The encoder at the rear of a servo motor needs a lid that seals to IP67 and carries the encoder's connector. Origin: the axis at the joint face; z rearward, y up.

- Bracket: pilot 49.9 mm, 1.8 mm high, with a 50 × 1 O-ring round it
- Four M3 threads, 7 mm deep, at x 16, y 26.5 and each quarter turn
- Inside: a 44 mm board, parts up to z = 12.9, and a screening cup 47.6 mm across and 11 mm long, bonded to the end wall
- Connector on top: foot 19 × 15.2 mm at y = 29.3, centred at x −8, z 9.4. Its seven pins reach 2 mm below the foot, within 9.2 × 2.4 mm. Its gasket needs flat metal outside 11.4 × 4 mm.
- M2 threads for the connector at z ± 5.3 from that centre, and for its plug at (x + 5, z − 5.3) and (x − 5, z + 5.3)
- At most 25 mm long, within the 60 mm square of the motor's flange. Each corner stays open: an M5 mounting screw with an 8.5 mm head passes there from the rear, at x and y ± 24.75
- −20 to 95 °C; 100,000 a year

A closed shell with four thick arms, at this volume, is a die casting in A380. Only the joint, the connector's seat and the holes are machined.

- The cover is 18.3 mm long with a 2 mm end wall. Its room tapers from 49.4 to about 47.9 mm, so the core pulls out and the 47.6 mm cup still reaches the end.
- A 50 mm register centres it on the pilot. Round that, a step 52.6 mm wide and 0.78 mm high squeezes the 1 mm cord by 22%.
- The body is a cross, so the square's corners stay open. A relief of 6.5 mm radius between the arms clears each M5 head by about 0.5 mm.
- One corner of each arm is notched down to z = 7.8. M3 × 14 screws then get 6.2 mm of thread, and their heads stay inside the outline.
- The connector's seat is milled flat. The harness port is 11 × 3.6 mm, inside the gasket's line.
- The M2 holes are blind and end about 0.8 mm or more short of the room, so they can't leak.
- A 4 mm core lightens each arm's full corner.

The model, in CadQuery:

```python
"""Encoder cover."""

import math
import cadquery as cq

FLAT = 30  # half of the flange's square
ARM, ARM_R, RELIEF_R = 19.5, 1.5, 6.5  # the body is a cross: half width of an arm, its edge radius, the relief behind each mounting hole
COVER_LEN = 18.3
STOCK = 0.4  # on machined faces of castings
CORE_DRAFT = 2.5
GLAND = 0.78
CLEAR = {2: 2.4, 3: 3.4}  # clearance holes
PITCH = {2: 0.4, 3: 0.5, 5: 0.8}
DECK_D = 50
COVER_DRAFT, COVER_STEP = 1.5, 7.8
COVER_END_T, COVER_ROOM_D = 2, 49.4
COVER_SCREW, NOTCH_R = (16, 26.5), 3.4  # one notch in each arm
LIGHTEN, LIGHTEN_D, LIGHTEN_DEEP = (-15, 25.5), 4, 6  # cored out of each arm's full corner; it ends 2 short of the harness port
COVER_GLAND_D, COVER_REGISTER = 52.6, 2.2
PORT_X, PORT_Z, PORT_SEAT, PORT_EDGE = -8, 9.4, 29.3, 3  # the connector's place on top, and its milled seat
PORT_W, PORT_L, PORT_SCREW, PORT_TAP = 11, 3.6, 5.3, 3.6
PLUG_FIXING, FIXING_TAP = [(5, PORT_SCREW), (-5, -PORT_SCREW)], 3  # the encoder plug's two M2 screws pass the connector's base


def lean(height, angle):
    """How far a wall leans over that height."""
    return height * math.tan(math.radians(angle))


def quarters(x, y):
    return [(x, y), (-y, x), (-x, -y), (y, -x)]


def drilled(thread, tapped):
    """Depth of the tap drill under a thread of that depth."""
    return round(tapped + 1.5 * PITCH[thread] + 0.1, 1)


COVER_SCREWS = quarters(*COVER_SCREW)


def turned(*points):
    """A round piece about the z axis, from corners (radius, z)."""
    return cq.Workplane("XZ").polyline(points).close().revolve(360, (0, 0, 0), (0, 1, 0))


def within(half):
    """Selects what lies in a square about the axis."""
    return cq.selectors.BoxSelector((-half, -half, -1), (half, half, 1))


def cross_sketch(less=0.0, notched=False):
    """The body's section, smaller all round by less."""
    flat, arm = FLAT - less, ARM - less
    cross = (
        cq.Sketch()
        .rect(2 * flat, 2 * arm)
        .rect(2 * arm, 2 * flat)
        .clean()
        .vertices(within(arm + 0.01))
        .fillet(RELIEF_R + less)
        .reset()
    )
    if notched:
        square = cq.Face.makePlane(4 * NOTCH_R, 4 * NOTCH_R)
        notch = square.fillet2D(NOTCH_R, square.Vertices())
        centres = quarters(COVER_SCREW[0] + NOTCH_R, COVER_SCREW[1] + NOTCH_R)
        cross = cross.push(centres).each(lambda loc: notch.moved(loc), mode="s").reset()
    tips = cq.selectors.InverseSelector(within(flat - 0.01))
    return cross.vertices(tips).fillet(ARM_R - less).reset()


def tapped_hole(thread, tapped):
    """A blind tapped hole from z = 0 downward, with the drill's point and a chamfered mouth."""
    core, deep = (thread - PITCH[thread]) / 2, drilled(thread, tapped)
    mouth = (thread + 0.2) / 2
    return turned((0, 1), (mouth + 1, 1), (thread / 2, thread / 2 - mouth), (thread / 2, -tapped), (core, -tapped), (core, -deep), (0, -deep - lean(core, 31)))


def cover_casting():
    room, end = COVER_ROOM_D / 2, COVER_LEN - COVER_END_T
    base = (
        cq.Workplane("XY", origin=(0, 0, -STOCK))
        .placeSketch(cross_sketch())
        .extrude(COVER_STEP + STOCK, taper=COVER_DRAFT)
    )
    upper = (
        cq.Workplane("XY", origin=(0, 0, COVER_STEP))
        .placeSketch(cross_sketch(lean(COVER_STEP + STOCK, COVER_DRAFT), notched=True))
        .extrude(COVER_LEN - COVER_STEP, taper=COVER_DRAFT)
    )
    core = (
        turned((0, -STOCK), (room, -STOCK), (room - lean(end + STOCK, CORE_DRAFT), end), (0, end))
        .faces(">Z")
        .edges()
        .fillet(1)
    )
    casting = base.union(upper, clean=False).faces(">Z").edges().fillet(0.6).cut(core, clean=False)
    tip = LIGHTEN_D / 2 - lean(LIGHTEN_DEEP, 3)
    lighten = turned((0, 0), (LIGHTEN_D / 2, 0), (tip, LIGHTEN_DEEP), (0, LIGHTEN_DEEP))
    for x, y in quarters(*LIGHTEN):
        casting = casting.cut(lighten.translate((x, y, -STOCK)), clean=False)
    return casting


far = 2 * FLAT
cover = cover_casting()

# joint face, O-ring seat and register
cover = cover.cut(
    turned((0, -1), (far, -1), (far, 0), (COVER_GLAND_D / 2, 0), (COVER_GLAND_D / 2, GLAND), (DECK_D / 2, GLAND), (DECK_D / 2, COVER_REGISTER), (0, COVER_REGISTER)),
    clean=False,
)
cover = cover.cut(
    cq.Workplane("XY").pushPoints(COVER_SCREWS).circle(CLEAR[3] / 2).extrude(COVER_STEP + 0.01),
    clean=False,
)

# the connector's seat, port and screws
cover = cover.cut(
    cq.Workplane("XY", origin=(PORT_EDGE - FLAT, PORT_SEAT, 0)).box(FLAT, 2, far, centered=(False, False, True)),
    clean=False,
)
cover = cover.cut(
    cq.Workplane("XZ", origin=(0, FLAT, 0))
    .pushPoints([(PORT_X, PORT_Z)])
    .slot2D(PORT_W, PORT_L)
    .extrude(FLAT - ARM),
    clean=False,
)
port_screws = [(PORT_X, PORT_Z + side * PORT_SCREW) for side in (-1, 1)]
plug_screws = [(PORT_X + x, PORT_Z - y) for x, y in PLUG_FIXING]
for places, tapped in ((port_screws, PORT_TAP), (plug_screws, FIXING_TAP)):
    hole = tapped_hole(2, tapped).rotate((0, 0, 0), (1, 0, 0), -90)
    for x, z in places:
        cover = cover.cut(hole.translate((x, PORT_SEAT, z)), clean=False)

result = cover
```
